This link joins a robot's elbow to its first wrist joint. Millimetres; z = 0 at the wrist module's output face, x from its axis to the elbow.

- Wrist module: Ø79.6, z 1.2 to 55; end plate to z 58.5. M4 threads on Ø65 at ±40 and ±90°; 3 mm dowels at ±65°, up to z 63. Its cap's edge follows z = 71.1 + 0.394x, and needs 1 mm under it for a squeezed foam gasket.
- Elbow flange: parallel axis at x 405. Spigot Ø99.96, z −33 to −18, on a Ø109.2 rim; the housing round it has a Ø110 mouth at z −30.2. Twelve radial M4 threads at z −24.3, every 30° from 15°; 3 mm key pin at z −26.5, on the side away from the wrist.
- A rubber band, Ø114 outside, covers those screws.
- The upper arm sweeps below z −30.
- Peak torque: elbow 184 N m, wrist 33 N m. The load hangs up to 127 beyond the wrist's axis.
- A 4 mm harness passes inside.
- 300 a year.

The two joint axes must be parallel, and 405 mm apart. One A356 casting, made in sand round a long core, lets both ends be milled in one set-up, so no seam can spoil that.

The body leaves the elbow in a single bend and tapers to 70 mm across, with a 4 mm wall. The stress is highest, and nearly level, from x 230 to 300. At x 230, where the body is 73 mm across, peak bending is 184 × 357 / 532 = 123 N m, or 123,000 × 36.5 / 518,000 = 9 MPa.

The elbow neck is bored Ø100. A lip of Ø109.2 reaches 4 mm past the neck's end into the housing's mouth, which puts the screws 8.7 mm from the edge, over two diameters. Each carries 184 / (0.050 × 12) = 307 N. The band's seat is Ø111.

At the wrist, jaws bored Ø80 take the module. Two ledges, 5 mm thick under the screw heads, hold its four screws, and the harness passes between them.

The model, in FreeCAD:

```python
"""Forearm."""

import math

import FreeCAD as App
import Part
from FreeCAD import Vector

FOREARM = 405
FOREARM_STEP = 69  # from the elbow's output face back to the middle of the forearm
LEAD = 0.5
STOCK = 1.5  # on cast faces that are machined
SINK = 0.2  # countersunk heads lie so deep
DRAW = 0.1  # a neck's countersinks lie so far beyond their screws, which pull it on to the flange's rim
CLEAR = {3: 3.4, 4: 4.5}
SUNK_HEAD = 2.24  # times the thread, ISO 10642


def spaced(count, first=0.0):
    return [first + 360 * k / count for k in range(count)]


class Ring:
    """A ring of screws or pins."""


def circle(r, angles, d):
    """A ring of screws or pins: its radius, their angles and diameter."""
    ring = Ring()
    ring.r, ring.angles, ring.d = r, angles, d
    return ring


FRONT = 1.2  # housing and jaws end so far short of the output face
SLANT = 21.5  # of the jaws' edge against the cap


class KEY_PIN:  # clocks a neck on its spigot
    notch = 3.05
    deep = 4.5


class LARGE:
    band_r = 57
    band_w = 10.5
    seat_r = 55.5
    spigot_r = 50
    overlap = 4
    gear_r = 55
    neck_screws = circle(55.5, spaced(12, 15), 4)
    neck_z = -4.7


class SMALL:
    r = 40
    centre = 40
    belly = [(0, 41.8), (18, 42.7), (35, 43), (55, 42.8), (86, 42)]  # z, radius of the jaws
    edge = 70  # the jaws' edge over the axis
    slot = 11.5  # half the gap between them
    corners = (9, 9)  # their corner radii
    throat = [(38.4, 55), (37.3, 58), (37.3, 90)]
    ledge = (58.5, 63.5)
    ledge_r = 27.5
    ledge_from = -7
    ledge_gap = 8
    spot = 8
    jaw_screws = circle(32.5, [-90, -40, 40, 90], 4)
    dowels = circle(32.5, [-65, 65], 3)


LARGE.rim_of_flange = LARGE.gear_r - 0.4  # a neck reaches into the housing's mouth as far as this rim, which keeps its screws over two diameters from its end
AROUND = 32  # points round a lofted section


class FORE_BRANCH:
    x = 62
    r = 36.3
    flare = 0.02
    land = (45, 42.5, 43)
    swell = 0
    hollow = [(64, 31.8), (34, 32.3), (12, 37.2)]
    shelf = 45


ELBOW_Z = SMALL.centre - FOREARM_STEP + LARGE.band_w
FORE_WALL = 4
FORE_ROWS = [  # outer side x, z; inner side x, z; half the width
    (FORE_BRANCH.x, SMALL.centre + FORE_BRANCH.r, FORE_BRANCH.x, SMALL.centre - FORE_BRANCH.r, FORE_BRANCH.r),
    (150, 74, 150, 4, 35), (230, 74.5, 230, 1.5, 36.5), (300, 77.5, 292, -1, 39.5), (352, 80.5, 320, -3, 42),
    (396, 79, 336, -5, 46), (432, 60.5, 344, -9, 51), (454.5, 23, 347.3, -14, 55),
    (FOREARM + LARGE.band_r, ELBOW_Z, FOREARM - LARGE.band_r, ELBOW_Z, LARGE.band_r),
]
FAR = 200  # longer than any cut
BACK = App.Placement(Vector(0, 0, 0), App.Rotation(Vector(0, 0, 1), 180))  # puts a round cut's seam in the gap between the jaws


def turned(corners, place):
    """A round piece from its half section of (r, z) corners, revolved about the Z axis of a place."""
    points = [Vector(r, 0, z) for r, z in corners]
    face = Part.Face(Part.makePolygon(points + points[:1]))
    return face.revolve(Vector(0, 0, 0), Vector(0, 0, 1), 360).transformed(place.toMatrix())


def polar(r, angle, z=0.0):
    return Vector(r * math.cos(math.radians(angle)), r * math.sin(math.radians(angle)), z)


def radial(ring, z):
    """Places round a cylinder, looking outward."""
    outward = App.Rotation(Vector(0, 1, 0), 90)
    return [App.Placement(polar(ring.r, a, z), App.Rotation(Vector(0, 0, 1), a) * outward) for a in ring.angles]


def bored(part, ring, z, d, deep):
    """Holes on a hole circle, down from z."""
    return part.cut([Part.makeCylinder(d / 2, deep, polar(ring.r, a, z - deep)) for a in ring.angles])


def sink_d(d, sink=SINK):
    return SUNK_HEAD * d + 2 * sink


def countersunk(part, places, d, deep, sink=SINK):
    """The cone runs on above the face, which may slope."""
    mouth, over = sink_d(d, sink) / 2, 0.7 * sink
    corners = [(0, over), (mouth + over, over), (CLEAR[d] / 2, CLEAR[d] / 2 - mouth), (CLEAR[d] / 2, -deep), (0, -deep)]
    return part.cut([turned(corners, place) for place in places])


def summed(steps):
    """Running totals, from 0."""
    totals = [0]
    for step in steps:
        totals.append(totals[-1] + step)
    return totals


def through(rows, at):
    """The value at a place on a smooth curve through rows (place, value); straight beyond their ends."""
    k = min(max(sum(row[0] < at for row in rows) - 1, 0), len(rows) - 2)

    def slope(i):
        m = min(max(i, 1), len(rows) - 2)
        (x0, a), (x1, b), (x2, c) = rows[m - 1:m + 2]
        p, q = (b - a) / (x1 - x0), (c - b) / (x2 - x1)
        return p + (q - p) * (2 * rows[i][0] - x0 - x1) / (x2 - x0)

    (x0, a), (x1, b) = rows[k:k + 2]
    t, h = (at - x0) / (x1 - x0), x1 - x0
    if not 0 <= t <= 1:
        return a + slope(k) * (at - x0) if t < 0 else b + slope(k + 1) * (at - x1)
    return (1 + 2 * t) * (1 - t) ** 2 * a + t * (1 - t) ** 2 * h * slope(k) + t * t * (3 - 2 * t) * b + t * t * (t - 1) * h * slope(k + 1)


def crossing(f, low, high):
    """Where the rising function f passes zero."""
    for _ in range(22):
        middle = (low + high) / 2
        low, high = (middle, high) if f(middle) < 0 else (low, middle)
    return low


def lofted(sections, *tip):
    profiles = []
    for points in sections:
        curve = Part.BSplineCurve()
        curve.interpolate(
            Points=[Vector(p) for p in points], PeriodicFlag=True, Tolerance=1e-6,
            Parameters=[float(k) for k in range(len(points) + 1)],
        )
        profiles.append(Part.Wire([curve.toShape()]))
    profiles += [Part.Vertex(*point) for point in tip]
    return Part.makeLoft(profiles, True, False, False, 8)


def meridian(j, branch, turn):
    """One line of a tee's skin, at an angle round its branch: a blend from the branch to the barrel, then round the barrel to its back.
    Points are x + i times the distance from the branch's axis, closer together in the blend."""
    side, up = math.sin(turn), math.cos(turn)

    def outside(point):
        z = j.centre + point.imag * up
        past_end = max(-z, z - j.belly[-1][0], 0) / (0.7 * j.r)
        return (point.real ** 2 + (point.imag * side) ** 2) / through(j.belly, z) ** 2 + past_end ** 3 - 1

    def barrel(angle):
        ray = complex(math.cos(angle), math.sin(angle))
        return ray * crossing(lambda far: outside(ray * far), 0, 2.2 * j.r)

    reach = 1 / math.hypot(side / branch.land[1], up / branch.land[0 if up > 0 else 2]) + branch.swell * (2 * side * up) ** 2
    landing = crossing(lambda angle: barrel(angle).imag - reach, 0, math.pi / 2)
    p, q = complex(branch.x, branch.r), barrel(landing)
    u, v = (way / abs(way) * 0.38 * abs(q - p) for way in (complex(-1, branch.flare), barrel(landing + 0.01) - q))
    line = [(1 - t) ** 3 * p + 3 * t * (1 - t) ** 2 * (p + u) + 3 * t * t * (1 - t) * (q - v) + t ** 3 * q for t in (k / 16 for k in range(16))]
    line += [barrel(landing + (math.pi - landing) * k / 40) for k in range(41)]
    run = summed(abs(b - a) for a, b in zip(line, line[1:]))
    close = min(1, (run[16] / run[-1] / 0.36) ** 1.1)
    steps = summed(close + (1 - close) * math.sin(min(k / 18, 1) * math.pi / 2) ** 4 for k in range(28))
    points = [through(list(zip(run, line)), run[-1] * step / steps[-1]) for step in steps[:-1]]
    return [(point.real, point.imag * side, j.centre + point.imag * up) for point in points]


def tee(j, branch):
    """A barrel about Z and a branch along X in one smooth skin; the barrel's round ends are cut off afterwards."""
    lines = [meridian(j, branch, math.radians(a)) for a in spaced(AROUND)]
    return lofted(zip(*lines), (-through(j.belly, j.centre), 0, j.centre))


def forearm_body(wall=0.0):
    """The forearm from the wrist's branch to the elbow's neck; with a wall, the room inside it."""
    run = summed(math.dist(a[:4], b[:4]) for a, b in zip(FORE_ROWS, FORE_ROWS[1:]))

    def row(k):
        return [through(list(zip(run, column)), run[-1] * k / 20) for column in zip(*FORE_ROWS)]

    sections = []
    for k in range(21):
        (x0, z0, x1, z1, half), ahead = row(k), row(k + 0.1)
        outer = Vector(x0, 0, z0) + Vector(ahead[1] - z0, 0, x0 - ahead[0]).normalize() * wall
        inner = Vector(x1, 0, z1) - Vector(ahead[3] - z1, 0, x1 - ahead[2]).normalize() * wall
        middle = (outer + inner) * 0.5 + Vector(0, 0, wall / 2 * (k / 20) ** 8)
        out = (outer - inner) * 0.5
        sections.append([middle + out * way.x + Vector(0, (half - wall) * way.y, 0) for way in (polar(1, a) for a in spaced(AROUND))])
    return lofted(sections)


def slant(j):
    """The plane of the jaws' edge."""
    return App.Placement(Vector(0, 0, j.edge), App.Rotation(Vector(0, 1, 0), -SLANT))


def branch_end(j, x):
    """The end of a branch, looking out of it."""
    return App.Placement(Vector(x, 0, j.centre), App.Rotation(Vector(1, 0, 1), 180))


ELBOW_END = App.Placement(Vector(FOREARM, 0, SMALL.centre - FOREARM_STEP), App.Rotation(Vector(1, 0, 0), 180))


def jaw_room(j, branch):
    """The cored hollow of a tee, with the two ledges that the module is screwed to."""
    mouth, inner = branch.hollow[0][0], branch.hollow[-1][1]
    low_r, (high_r, high) = j.throat[0][0], j.throat[-1]
    low, thick = j.ledge[0] - STOCK, j.ledge[1] - j.ledge[0] + STOCK + 1
    ledges = Part.makeBox(branch.shelf - j.ledge_from, FAR, thick, Vector(j.ledge_from, -FAR / 2, low))
    ledges = ledges.cut(Part.makeCylinder(j.ledge_r, thick + 2, Vector(0, 0, low - 1)))
    ledges = ledges.cut(Part.makeBox(FAR, 2 * j.ledge_gap, thick + 2, Vector(-FAR / 2, -j.ledge_gap, low - 1)))
    room = turned([(0, -j.r), (low_r, -j.r), *j.throat, (high_r, high + j.r), (0, high + j.r)], BACK)
    room = room.fuse(turned([(0, 0), (0, mouth), *[(r, x) for x, r in branch.hollow], (inner, 0)], branch_end(j, 0)))
    return room.cut(ledges)


def slot_outline(j):
    """One side of the gap between the jaws, seen from the back: (y, z, corner radius)."""
    top = j.edge - j.r * math.tan(math.radians(SLANT)) - 3.3
    run_out = 0.3 * j.r
    return [(j.slot + run_out, FRONT + 3 - run_out * 0.4, 0), (j.slot, FRONT + 3, j.corners[0]), (j.slot, top, j.corners[1]), (j.slot + run_out, top + run_out * 0.6, 0)]


def rounded(corners, x):
    """A face across the X axis with (y, z, radius) corners, the last one sharp."""
    points = [Vector(x, y, z) for y, z, r in corners]
    edges, last = [], points[-1]
    for k, (y, z, r) in enumerate(corners):
        corner = points[k]
        if not r:
            edges.append(Part.LineSegment(last, corner).toShape())
            last = corner
            continue
        u = (points[k - 1] - corner).normalize()
        v = (points[(k + 1) % len(points)] - corner).normalize()
        half = u.getAngle(v) / 2
        start, end = corner + u * (r / math.tan(half)), corner + v * (r / math.tan(half))
        middle = corner + (u + v).normalize() * (r / math.sin(half) - r)
        edges += [Part.LineSegment(last, start).toShape(), Part.Arc(start, middle, end).toShape()]
        last = end
    return Part.Face(Part.Wire(edges))


def cut_jaws(part, j, branch):
    """Opens a tee into a pair of jaws for a module: hollow, rim, slanted edge, bore, gap, and the holes in the ledges."""
    part = part.cut(jaw_room(j, branch))
    part = part.cut(Part.makeBox(2.6 * j.r, FAR, FAR, Vector(-1.3 * j.r, -FAR / 2, FRONT - FAR)))
    part = part.cut(Part.makeBox(FAR, FAR, FAR, Vector(-FAR / 2, -FAR / 2, 0)).transformed(slant(j).toMatrix()))
    part = part.cut(turned([(0, 0), (j.r + LEAD + FRONT, 0), (j.r, FRONT + LEAD), (j.r, j.ledge[0]), (0, j.ledge[0])], BACK))
    side = slot_outline(j)
    corners = side + [(-y, z, r) for y, z, r in reversed(side)]
    part = part.cut(rounded(corners, -0.55 * j.r).extrude(Vector(-j.r, 0, 0)))
    part = bored(part, j.jaw_screws, j.ledge[1] + 3, j.spot, 3)
    part = bored(part, j.jaw_screws, j.ledge[1], CLEAR[j.jaw_screws.d], j.ledge[1] - j.ledge[0])
    return bored(part, j.dowels, j.ledge[1] + 3, j.dowels.d + 0.03, j.ledge[1] - j.ledge[0] + 3)


def cut_notch(part, end, bore_r, overlap=0.0):
    """For a key pin."""
    notch = Part.makeBox(12, KEY_PIN.notch, KEY_PIN.deep + overlap, Vector(bore_r - 6, -KEY_PIN.notch / 2, -KEY_PIN.deep))
    return part.cut(notch.transformed(end.toMatrix()))


NECK_SINK = SINK + DRAW / 2


def neck_sinks(j, end):
    return [end * p for p in radial(j.neck_screws, j.neck_z - DRAW)]


def cut_neck(part, j, end):
    """Makes a neck fit the output flange of a module of size j, whose output face is the plane end: notch for the key pin, and screws under the band."""
    part = countersunk(part, neck_sinks(j, end), j.neck_screws.d, j.seat_r - j.spigot_r + 1, NECK_SINK)
    return cut_notch(part, end, j.spigot_r, j.overlap)


class FORE_NECK:
    """A band's seat, the lip beyond it and the bore for the spigot."""
    seat_r = LARGE.seat_r
    wide = LARGE.band_w
    lip_r = LARGE.rim_of_flange
    overlap = LARGE.overlap
    bore_r = LARGE.spigot_r
    deep = LARGE.band_w + 3


def add_neck(part, end, n):
    part = part.fuse(turned([(0, -n.wide - 1), (n.seat_r, -n.wide - 1), (n.seat_r, 0), (n.lip_r, 0), (n.lip_r, n.overlap), (0, n.overlap)], end))
    return part.cut(turned([(0, -n.deep), (n.bore_r, -n.deep), (n.bore_r, n.overlap - LEAD), (n.bore_r + LEAD, n.overlap), (0, n.overlap)], end))


def forearm_skin():
    """Tee and body, sewn together where the branch ends, without the flat faces between them."""
    faces = tee(SMALL, FORE_BRANCH).Faces + forearm_body().Faces
    skin = Part.makeCompound([f for f in faces if f.BoundBox.XLength > 1])
    skin.sewShape()
    return Part.Solid(skin.Shells[0])


forearm = forearm_skin()
forearm = add_neck(forearm, ELBOW_END, FORE_NECK)
forearm = cut_jaws(forearm, SMALL, FORE_BRANCH)
forearm = forearm.cut(forearm_body(FORE_WALL))
forearm = cut_neck(forearm, LARGE, ELBOW_END)

result = forearm.removeSplitter()
Part.show(result)
```
